Close the aft end of an underwater vehicle's dry hull against sea water at 100 m, 1.01 MPa. Measure from the hull's end face and axis, z up.

- Hull: 200 mm outside; bore 191 mm, opened to 193 for the first 14 mm. Six M5 countersunk screws, 60° apart from the top, come in radially 9.5 mm from the face.
- Flooded tail cover: bore 190 mm, rim 8 mm aft of the face. Six M5 screws at the same angles and two M4 guard screws, at 90° each side, lie 17 mm aft.
- Six M10 fittings pass through at (y, z) = (±52, −38), (±48, 36) and (0, ±64).
- Inside: two motor controllers, to be cooled, on M3 threads at y = ±15, z = 33 and −9.
- Outside: an M4 anode screw on the axis, two M5 trim studs at (±30, −62).

We build 30 vehicles a year, one cap each.

Pressure, sealing and heat all point to one solid metal piece. I turn it from 6061-T6, drill it in a jig and anodise it with the anode's M4 thread plugged, for the zinc protects the cap only through bare metal.

A 14 mm plate closes a cup of 87 mm radius: 1.24 × 1.01 × (87/14)² = 48 MPa. Holes may triple that to 145, below the yield of 240. The plate lies 24 to 38 mm inside the hull, so the fittings stand sheltered in the cup, and its dry face draws heat from the controllers.

The spigot carries two grooves, 4.7 mm wide, for 3.5 mm O-rings squeezed by 20 %. Aft of them it is thicker, 192.7 mm across, to fill the relieved bore and give the M5 screws thread. Those holes break into the wet cup, outside the seals, so they cannot leak inward.

An 8 mm flange bears on the hull's end and takes the sea's 29 kN. Aft of it a rim of 189.6 mm carries the tail cover. The threads in the plate are blind.

The model, in FreeCAD:

```python
"""Rear cap, drawn turned about: X runs forward into the hull from its end face, Z up. So AFT, FORE, port and starboard below each mean their opposite on the vehicle."""

import FreeCAD as App
import Part
from FreeCAD import Vector
from math import cos, radians, sin

HULL_R = 100
SEAL_R = 95.5  # its ends are bored to 191 H8 for the seals
SLIP = 0.05  # a spigot's radius is this much under its bore's
PRINT_GAP = 0.2  # room on each side of a printed seat
EDGE = 0.5  # broken edge
LEAD, LEAD_RISE = 2.75, 1  # 20 degree lead-in for an O-ring
CAP_RELIEF = 14
LAND = LEAD_RISE - 0.15  # the spigot's radius is this much over SEAL_R where the hull's bore is relieved
SIX = range(0, 360, 60)  # hull screws, in degrees from the top toward port
GROOVES = {3.5: (4.7, 2.8), 2.5: (3.3, 2), 1.5: (2, 1.1), "sliding": (4.7, 3.05), "wiper": (4, 3), "band": (6, 1.5)}
CAP_FLANGE = 8
CAP_SPIGOT = 38
CAP_PLATE = 14
CAP_WET = CAP_SPIGOT - CAP_PLATE
CAP_RIM = 26  # outer end of the rim that carries the tail cover
CAP_CUP_R = 87
CAP_GROOVES = (20, 28)
TUBE_SCREW_X = 9.5
COVER_SCREW_X = -17
PORT_HOLE = 10.2  # for M10 penetrators and bulkhead sockets
REAR_PORTS = {"port": (-52, -38), "starboard": (52, -38), "pinger": (0, -64), "reed": (0, 64), "vacuum": (-48, 36), "relief": (48, 36)}
COVER_WALL = 5
TRIM_IN = 7
REAR_TRIM = [(-30, -62), (30, -62)]
ESC_AT = [(-15, 12), (15, 12)]
ESC_SCREW = 21
PITCH = {2.5: 0.45, 3: 0.5, 4: 0.7, 5: 0.8, 6: 1}
AFT = Vector(1, 0, 0)
FORE = Vector(-1, 0, 0)


def bore(at, along, d, depth, tap=0, tap_depth=0, above=1):
    """The solid to cut for a hole, from a little above its mouth: its mouth, its way in, the drill and its depth, and the tap that follows the drill."""
    r = d / 2
    mouth = max(tap, d) / 2
    steps = [(0, -above), (mouth, -above)]
    if tap:
        steps += [(mouth, tap_depth), (r, tap_depth)]
    steps += [(r, depth), (0, depth + 0.6 * r)]
    outline = Part.makePolygon([Vector(a, 0, b) for a, b in steps + steps[:1]])
    hole = Part.Face(outline).revolve(Vector(0, 0, 0), Vector(0, 0, 1), 360)
    hole.Placement = App.Placement(at, App.Rotation(Vector(0, 0, 1), along))
    return hole


def tapped(at, along, m, depth):
    return bore(at, along, m - PITCH[m], depth + 3 * PITCH[m], tap=m, tap_depth=depth)


def around(x, angle, r=HULL_R):
    """A point at station x, so many degrees from the top toward port."""
    return Vector(x, -r * sin(radians(angle)), r * cos(radians(angle)))


def inward(angle):
    return around(0, angle, -1)


def turned(points):
    """A round piece, revolved about X from its half section: (x, radius) corner by corner."""
    outline = Part.makePolygon([Vector(x, radius, 0) for x, radius in points + points[:1]])
    return Part.Face(outline).revolve(Vector(0, 0, 0), Vector(1, 0, 0), 360)


def spigot(x, way, r, relief, length):
    """The spigot for a bore of radius r with a relieved mouth, from its root to its tip: the screws' land, the seals' land and a lead-in."""
    steps = [(0, r + LAND), (relief - 1, r + LAND), (relief - 1 + LEAD, r - SLIP), (length - LEAD, r - SLIP), (length, r - SLIP - LEAD_RISE)]
    return [(x + way * deep, radius) for deep, radius in steps]


def grooves(starts, bore_r, kind):
    """The rings to cut for grooves in a spigot for that bore."""
    width, depth = GROOVES[kind]
    low, high = bore_r - depth, bore_r + 1
    return [turned([(x, low), (x + width, low), (x + width, high), (x, high)]) for x in starts]


COVER_BORE_R = HULL_R - COVER_WALL
CAP_RIM_R = COVER_BORE_R - PRINT_GAP
CAP_OUTSIDE = [
    (-CAP_RIM, CAP_RIM_R - 1), (1 - CAP_RIM, CAP_RIM_R), (-CAP_FLANGE, CAP_RIM_R), (-CAP_FLANGE, HULL_R), (0, HULL_R),
    *spigot(0, 1, SEAL_R, CAP_RELIEF, CAP_SPIGOT),
]
CAP_CUP = [(CAP_WET, CAP_CUP_R), (EDGE - CAP_RIM, CAP_CUP_R), (-CAP_RIM, CAP_CUP_R + EDGE)]
COVER_SCREW_HOLES = [tapped(around(COVER_SCREW_X, a, CAP_RIM_R), inward(a), 5, 10) for a in SIX]
REAR_CAP_RADIAL = [
    *COVER_SCREW_HOLES,
    *[tapped(around(TUBE_SCREW_X, a, SEAL_R + LAND), inward(a), 5, 11) for a in SIX],
    *[tapped(around(COVER_SCREW_X, a, CAP_RIM_R), inward(a), 4, 10) for a in (90, 270)],
]
REAR_CAP_PORTS = [
    *[bore(Vector(CAP_SPIGOT, y, z), FORE, PORT_HOLE, CAP_PLATE + 1) for y, z in REAR_PORTS.values()],
    *[tapped(Vector(CAP_SPIGOT, y, z + dz), FORE, 3, 7.5) for y, z in ESC_AT for dz in (-ESC_SCREW, ESC_SCREW)],
]
REAR_CAP_WET = [tapped(Vector(CAP_WET, 0, 0), AFT, 4, 8), *[tapped(Vector(CAP_WET, y, z), AFT, 5, TRIM_IN + 1) for y, z in REAR_TRIM]]
middle = [(CAP_SPIGOT, 0), (CAP_WET, 0)]
holes = REAR_CAP_RADIAL + REAR_CAP_PORTS + REAR_CAP_WET

cap = turned(CAP_OUTSIDE + middle + CAP_CUP)
cap = cap.cut(grooves(CAP_GROOVES, SEAL_R, 3.5))
cap = cap.cut(holes)

result = cap
Part.show(result)
```
